Cold vapour flows down from an evaporator's header into a tee, and on to the compressor. A short piece links the two. All lie on one upright axis; heights are z from the unit's underside, in mm.

- Tee: copper, upper socket 12.8 bore, floor at z 228, mouth at z 238
- Header: copper, bore 13, open lower end at z 255
- The header comes down from above on to the piece, which already stands in the tee
- Flow: 25 g/s of R134a vapour at 4.9 bar, about 24 kg/m³, carrying oil that must keep moving
- Tight at 26 bar, with some shaking from the compressor
- 2,000 a year

A tube of 12.7 mm outside fits both ends, with 0.05 mm a side in the tee and 0.15 mm in the header. Braze fills both gaps by itself, so neither end needs forming.

With a wall of 0.7 mm the bore is 11.3 mm. The vapour then runs at about 10 m/s, brisk enough to carry the oil along. At 26 bar the wall sees 2.6 x 11.3 / 1.4 = 21 MPa, which soft copper bears after brazing.

I let it stand on the tee's socket floor and reach 10 mm into the header, so both joints have the same lap. That makes it 37 mm long, with 17 mm bare between the joints for the torch.

It is copper like its neighbours and is sawn square from tube.

CAD program (CadQuery, mm):

```python
"""Suction stub. From the tee into the header. Its lower end is z = 0 here, and stands at z 228 in the unit."""

import cadquery as cq

LAP = 10
TAIL_Z = 255
SUCTION = (12.7, 0.7, 26)
CHARGE_Z = 220
TEE_RUN = 18

outside = SUCTION[0]
bore = SUCTION[0] - 2 * SUCTION[1]
length = TAIL_Z - CHARGE_Z - TEE_RUN + 2 * LAP

result = cq.Workplane("XY").circle(outside / 2).circle(bore / 2).extrude(length)
```
